People guide a robot arm by a handle beside its tool flange, and this is the handle's lower shell. Measure from the flange's axis, y outward, and from the plane where the upper shell meets it. There the outline is 72 mm wide at y = 16 and narrows to 38 mm at y = 89, with 13 mm corners. The flange is a cylinder of 86 mm diameter. A metal bracket, 3 mm thick and 20 mm wide, reaches out to y = 66; its underside lies 0.5 mm below the plane and has 2.4 mm holes at x ±6.5, y = 60, through which 2.2 mm tapping screws go up into the upper shell; at y = 41 to 44 its leg goes 12.5 mm below the plane. A switch of 26 × 13 mm sits in each sloping side at y = 60, centred on the plane, and grips a wall of up to 2.3 mm. The gripper's housing passes 22 mm below. A hand may push with 100 N. Yearly quantity: 2,000.

The bracket should carry the 100 N, so this shell mainly has to clamp it and feel good in the hand. It is moulded in PC-ABS with 2 mm walls, drafted 2°, and is 15 mm deep, which leaves 7 mm to the gripper. Its lower edge is rounded by 4.5 mm.

Two bosses rise to the bracket's underside and press it against the upper shell. They are hollow from below: the screw heads sit deep inside on a 1.5 mm floor, out of the palm.

Each side has half of a switch's opening, 6.6 mm deep, so the switches are laid in before the shells close. Toward the flange the shell is open and follows the cylinder with 0.1 mm of play at the parting plane. The side walls stop at y = 29.2, where they are still over 1 mm thick at the parting plane; further on they would run out to a knife edge.

The model, in FreeCAD:

```python
"""Grip bottom. z counts from the tool flange's face and points down, to the gripper; the plane where the shells meet is z = -27."""

import math
import FreeCAD as App
import Part
from FreeCAD import Vector

DRAFT = 1.5
FLANGE_BODY_R = 43
GRIP_HALF, GRIP_SPLIT, GRIP_BOTTOM, GRIP_WALL = ((89, 19, 13), (16, 36)), -27, -12, 2
BRACKET_THICK = 3
BRACKET_TOP = -29.5
GRIP_SCREW, GRIP_TIPS = (6.5, 60), 29.2
SIDE_BUTTON, SIDE_BUTTON_Y = (26, 13), 60
Z = Vector(0, 0, 1)

(TIP_Y, TIP_X, TIP_R), (ROOT_Y, ROOT_X) = GRIP_HALF
ALONG = Vector(TIP_X - ROOT_X, TIP_Y - ROOT_Y, 0).normalize()
ACROSS = ALONG.cross(Z)


def closed_face(points):
    return Part.Face(Part.makePolygon([*points, points[0]]))


def oblong(length, width, z):
    """The closed wire of a rectangle about the z axis."""
    corners = [Vector(u * length / 2, v * width / 2, z) for u, v in ((-1, -1), (1, -1), (1, 1), (-1, 1))]
    return Part.makePolygon([*corners, corners[0]])


def taper(length, degrees=DRAFT):
    return abs(length) * math.tan(math.radians(degrees))


def peg(radius, tip, root, x, y):
    """A drafted boss or core pin along z, with that radius at its tip."""
    return Part.makeCone(radius, radius + taper(root - tip), root - tip, Vector(x, y, tip))


GRIP_SCREWS = [(side * GRIP_SCREW[0], GRIP_SCREW[1]) for side in (1, -1)]


def side_button_place(side):
    along = Vector(side * ALONG.x, ALONG.y, 0)
    origin = Vector(side * ROOT_X, ROOT_Y, GRIP_SPLIT) + along * ((SIDE_BUTTON_Y - ROOT_Y) / along.y)
    return App.Placement(origin, App.Rotation(along, Z * side, along.cross(Z) * side, "ZXY"))


def grip_plan(by, z):
    """The grip's outline moved inward, with each rounded corner notched to its centre."""
    radius = TIP_R - by
    root = Vector(ROOT_X - by * (1 + ACROSS.y) / ACROSS.x, ROOT_Y + by, z)
    centre = Vector(TIP_X - TIP_R * (1 - ACROSS.y) / ACROSS.x, TIP_Y - TIP_R, z)
    half = [root, centre + ACROSS * radius, centre, centre + Vector(0, radius, 0)]
    return half + [Vector(-p.x, p.y, p.z) for p in reversed(half)]


def grip_body(wall=0):
    top = GRIP_BOTTOM - wall
    height = top - GRIP_SPLIT
    inset = wall + taper(height, 2)
    low, high = grip_plan(wall, GRIP_SPLIT), grip_plan(inset, top)
    faces = [closed_face(low), closed_face(high)]
    faces += [closed_face([low[i - 1], low[i], high[i], high[i - 1]]) for i in range(len(low))]
    core = Part.Solid(Part.Shell(faces))

    # the rounded corners are sectors of upright cones
    lean = math.degrees(math.atan2(ACROSS.y, ACROSS.x))
    corners = []
    for centre, start in ((low[2], lean), (low[5], 90)):
        corner = Part.makeCone(TIP_R - wall, TIP_R - inset, height, centre, Z, 90 - lean)
        corner.rotate(centre, Z, start)
        corners.append(corner)
    body = core.fuse(corners).removeSplitter()

    rim = [e for e in body.Edges if abs(e.CenterOfMass.z - top) < 1e-4]
    return body.makeFillet(4.5 - wall, rim)


def grip_saddle():
    """The flange body's room in the grip, with a land at each tip of the walls."""
    room = Part.makeCone(FLANGE_BODY_R + 0.1, FLANGE_BODY_R + 0.6, 30, Vector(0, 0, GRIP_SPLIT))
    spread = 2 * taper(30)
    land = Part.makeLoft([
        oblong(100, 2 * GRIP_TIPS, GRIP_SPLIT),
        oblong(100 + spread, 2 * GRIP_TIPS + spread, GRIP_SPLIT + 30),
    ], True, True)
    return [room, land]


def grip_windows():
    long, high = (size / 2 + 0.1 for size in SIDE_BUTTON)
    points = [(-long, -high), (long, -high), (long + 0.15, 0), (long, high), (-long, high), (-long - 0.15, 0)]
    window = closed_face([Vector(u, v, -4) for u, v in points]).extrude(Vector(0, 0, 6))
    corners = [e for e in window.Edges if e.BoundBox.ZLength > 5 and abs(e.CenterOfMass.y) > 1]
    window = window.makeFillet(4, corners)
    return [window.transformed(side_button_place(side).toMatrix()) for side in (1, -1)]


tip, root = BRACKET_TOP + BRACKET_THICK, GRIP_BOTTOM

cavity = grip_body(GRIP_WALL).cut([peg(3.7, tip, root, x, y) for x, y in GRIP_SCREWS])
half = grip_body().cut(cavity)
for tool in [*grip_saddle(), *grip_windows()]:
    half = half.cut(tool)
for x, y in GRIP_SCREWS:
    half = half.cut(peg(2.3, tip + 1.5, root, x, y))
    half = half.cut(Part.makeCylinder(2.4 / 2, 1.5, Vector(x, y, tip)))

result = half.removeSplitter()
Part.show(result)
```
